- Holds up the walk-on steel deck inside a machine tool's enclosure.
- The deck's plates have their undersides 790.5 above the floor. Each plate rests on four legs, which are welded on before it is lowered in.
- Floor: concrete, with one M10 anchor per leg, set from above.
- Load: 5 kN on each leg, and knocks from boots and tools.
- Oil, coolant and chips run past, so nothing should trap them.
- 288 a year.

One folded blank replaces a tube with a base plate. It is a channel 64 wide and 44 deep, 790.5 tall, in 4.76 mild steel. At the bottom the web is folded in as a foot with a 14 hole for the anchor. The open side lets a spanner reach the anchor, and lets oil and chips fall out. A hammer drill does not fit upright in the channel, which is 54 wide inside with the hole 23 from the web. So the floor is marked through the feet, and drilled with the plate lifted off. An 11 hole would leave the M10 anchor only 0.5 each way for the drilling's error. So the hole is 14, which leaves 2, under a washer of 30.

The channel has about 645 mm², so 5 kN presses it with 8 MPa. It would buckle only at about 100 kN, even with the deck free to sway, so the thickness is there for knocks and for easy welding to a heavy deck plate.

The foot alone would be too weak. If the side flanges stopped short of the floor, the whole load would go through the foot's fold, 41.5 wide. The floor would bear it 8.4 beside the middle of the web's thickness. That makes 42 N m on a section modulus of 157 mm³, or about 270 MPa against a yield of 235. A tight anchor would take up part of this, but the leg should not hang on that. So the flanges run down to the floor, all but the first 12 from the web's outer face. They stand on 32 each, and 5 kN presses them with 16 MPa.

The foot is narrower than the channel, and over those first 12 the side flanges start 11 above the floor. That relief lets the three folds meet without tearing. Laser and press brake make it with no tooling of its own. The foot is folded with a punch and die 50 wide, which leave the flanges' ends straight.

CAD program (build123d, mm):

```python
"""Deck leg."""

import math
from build123d import *

DECK = 800  # top of the deck above the floor
PLATE = 4.76
ANCHOR_HOLE = 14  # for M10 under a washer of 30, with 2 each way for the drilling's error
G18 = (9.73, 0.907)
G14 = (13.16, 1.337)
G12 = (20.96, 1.814)
G34 = (26.44, 1.814)
PORT = {G18: (8.8, 10, 5), G14: (11.8, 13, 7), G12: (19, 15, 10), G34: (24.5, 17, 12)}  # ISO 1179 ports: core, depth of the thread; a DIN 906 plug's key
DECK_T = 9.53
CUT, ADD = Mode.SUBTRACT, Mode.ADD
PX = (1, 0, 0)
PY = (0, 1, 0)
UP = (0, 0, 1)


def on(frames, places):
    """Each of the places in each of the frames."""
    listed = lambda v: v if isinstance(v, list) else [v]
    return [frame * place for frame in listed(frames) for place in listed(places)]


def rod(places, d, z0, z1, mode=ADD):
    """A cylinder from z0 to z1 along the z axis of each place."""
    with Locations(*on(places, Pos(0, 0, (z0 + z1) / 2))):
        Cylinder(d / 2, abs(z1 - z0), mode=mode)


def bore(places, d, z0, z1):
    rod(places, d, z0, z1, CUT)


def core_of(thread):
    """Diameter and depth of the hole that a blind thread is tapped in."""
    d, pitch, deep = thread
    return PORT[d, pitch][0] if (d, pitch) in PORT else round(d - pitch, 1), deep + math.ceil(3 * pitch)


def hole_section(holes):
    """Half the section of a hole: counterbore, thread, its core, and the drilling that goes on."""
    steps, top = [(holes.d, holes.depth)], holes.seat[1] if holes.seat else 0
    if holes.thread:
        core = core_of(holes.thread)
        steps = [holes.thread[::2], *[core] * (core[0] > holes.d), *steps]
    points = [(0, top)]
    for d, depth in [(holes.seat[0], 0), *steps] if holes.seat else steps:
        if -depth < points[-1][1]:
            points += [(d / 2, points[-1][1]), (d / 2, -depth)]
    return points + [(0, points[-1][1])]


def drill(*sets):
    forms = [Solid.revolve(outline(Plane.XZ, hole_section(holes)).face(), 360, Axis.Z) for holes in sets]
    add([place * form for holes, form in zip(sets, forms) for place in holes.places], mode=CUT)


def outline(plane, points):
    """A polygon on a plane; a third number on a point rounds that corner."""
    with BuildSketch(plane) as sketch:
        Polygon(*[p[:2] for p in points], align=None)
        for radius in sorted({p[2] for p in points if len(p) > 2 and p[2]}):
            corners = [p[:2] for p in points if p[2:] == (radius,)]
            fillet([v for v in sketch.vertices() if any(math.dist((v.X, v.Y), c) < 1e-4 for c in corners)], radius)
    return sketch.sketch


def square_to(axis, a):
    """The sketch plane across an axis, and that axis. Sketch points are X: (y, z), Y: (x, z), Z: (x, y)."""
    return {"X": (Plane.YZ.offset(a), PX), "Y": (Plane.XZ.offset(-a), PY), "Z": (Plane.XY.offset(a), UP)}[axis]


def prism(axis, points, a0, a1, mode=ADD):
    plane, way = square_to(axis, min(a0, a1))
    extrude(outline(plane, points), amount=abs(a1 - a0), dir=way, mode=mode)


def beside(points, gap):
    """The polyline that runs at gap to the left of the given one."""
    ways = [(Vector(b) - Vector(a)).normalized() for a, b in zip(points, points[1:])]
    shifts = [(a + b) * (gap / (1 + a.dot(b))) for a, b in zip([ways[0], *ways], [*ways, ways[-1]])]
    return [(p[0] - s.Y, p[1] + s.X) for p, s in zip(points, shifts)]


def bend_radius(t):
    return 3 if t < 4 else math.ceil(1.25 * t)


def folded(axis, line, t, a0, a1):
    """Sheet bent along a polyline, which is one of its faces; the metal lies to the left. A third number on a point is its inside radius."""
    points, radii = [p[:2] for p in line], [p[2] if len(p) > 2 else bend_radius(t) for p in line[1:]]
    other = beside(points, t)
    left = [(b[0] - a[0]) * (c[1] - b[1]) > (b[1] - a[1]) * (c[0] - b[0]) for a, b, c in zip(points, points[1:], points[2:])]
    near = [points[0], *[(*p, r + t if turn else r) for p, r, turn in zip(points[1:], radii, left)], points[-1]]
    far = [other[0], *[(*p, r if turn else r + t) for p, r, turn in zip(other[1:], radii, left)], other[-1]]
    prism(axis, near + far[::-1], a0, a1)


depth = (-22, 22)
width = 64
height = DECK - DECK_T
holes = ()
capped = False
notch = 12  # from the web's outer face; beyond it the flanges reach the floor

relief, (back, front) = bend_radius(PLATE) + PLATE + 0.5, depth
with BuildPart() as leg:
    folded("Z", [(front, width / 2), (back, width / 2), (back, -width / 2), (front, -width / 2)], PLATE, relief, height - capped * relief)
    folded("Y", [(front, height)] * capped + [(back, height), (back, 0), (front, 0)], PLATE, relief - width / 2, width / 2 - relief)
    for y in (-width / 2, width / 2 - PLATE):  # the flanges' ends, which carry the load
        prism("Z", [(back + notch, y), (front, y), (front, y + PLATE), (back + notch, y + PLATE)], 0, relief)
    bore(Pos(front - 16, 0), ANCHOR_HOLE, 0, PLATE)
    if holes:
        drill(*holes)

result = leg.part
```
